- A sprung plunger at each corner of a window cleaning robot feels for the edge of the glass. A guide roller turns round it. This part keeps the roller on the plunger, is its bearing, and seats the spring.
- Datum: top face of the plunger's 9 mm round foot.
- From it rises a square rod, 4.4 mm across with 0.6 mm corner radii, tapering 0.6° a side. The part must stay on it without play.
- Roller, of PA6: web from 0 to 1.6 mm, bore 7.7 mm; above the web a round cup, 10 mm across at its floor. It must spin freely.
- Spring: 9.2 mm outside, 8.3 mm inside, seated at 3 mm, pressing with about 1 N.
- A fixed guide sleeve, 7.6 mm across, ends at 4.2 mm; the plunger can rise 1 mm toward it.
- Wet, no lubrication. 160,000 a year.

The part is a flanged sleeve 3 mm high. Acetal runs dry against the roller and hardly swells in water, and at this number it is injection moulded.

The journal is 7.4 mm across in the 7.7 mm bore. The flange starts at 1.8 mm, so the 1.6 mm web has 0.2 mm of end play. It is 9.4 mm across, which catches the roller, carries the 9.2 mm spring, and leaves 0.3 mm all round in the cup. Its top at 3 mm stays 0.2 mm short of the sleeve when the plunger is fully up.

The square hole is 0.08 mm smaller than the rod and has the same taper, so it presses on without a screw and can't turn. A 0.3 mm chamfer leads the journal into the roller.

A gate scar on the rim would rub in the cup, so one side of the flange has a flat 0.5 mm deep, and the gate goes there.

The model, in CadQuery:

```python
"""Probe bush, drawn in place on its plunger: z = 0 is the plunger's tip, the top face of its foot (the datum) is at z = 3, and x runs along the robot's diagonal."""

import cadquery as cq

LOW_DRAFT = 0.6
PLAY = 0.2
SCAR = 0.5  # room for a gate's scar where it would rub or wedge
ROLLER_SEAT = 4.6
ROD = 4.4
ROD_R = 0.6
FOOT_T = 3
BUSH_D, BUSH_FLANGE, BUSH_TOP, BUSH_PRESS = 7.4, 9.4, 6, 0.08  # the roller's journal, whose flange keeps it on and seats the spring


def gate_flat(body, r):
    """A flat on the -x side, which keeps the scar of the gate within r of the origin."""
    beyond = cq.Workplane("YZ", origin=(SCAR - r, 0, 0)).rect(4 * r, 4 * BUSH_TOP).extrude(-r)
    return body.cut(beyond)


def probe_rod(grow, top):
    """A probe's square rod from its foot up to top, wider by grow; its faces are square to the robot's sides."""
    square = cq.Sketch().rect(ROD + grow, ROD + grow, angle=45).vertices().fillet(ROD_R + grow / 2)
    return cq.Workplane("XY", origin=(0, 0, FOOT_T)).placeSketch(square).extrude(top - FOOT_T, taper=LOW_DRAFT)


r, flange, under = BUSH_D / 2, BUSH_FLANGE / 2, ROLLER_SEAT + PLAY
bush = (
    cq.Workplane("XZ")
    .polyline([(0, FOOT_T), (r - 0.3, FOOT_T), (r, FOOT_T + 0.3), (r, under), (flange, under), (flange, BUSH_TOP), (0, BUSH_TOP)])
    .close()
    .revolve(360, (0, 0, 0), (0, 1, 0))
    .cut(probe_rod(-BUSH_PRESS, BUSH_TOP))
)

result = gate_flat(bush, flange)
```
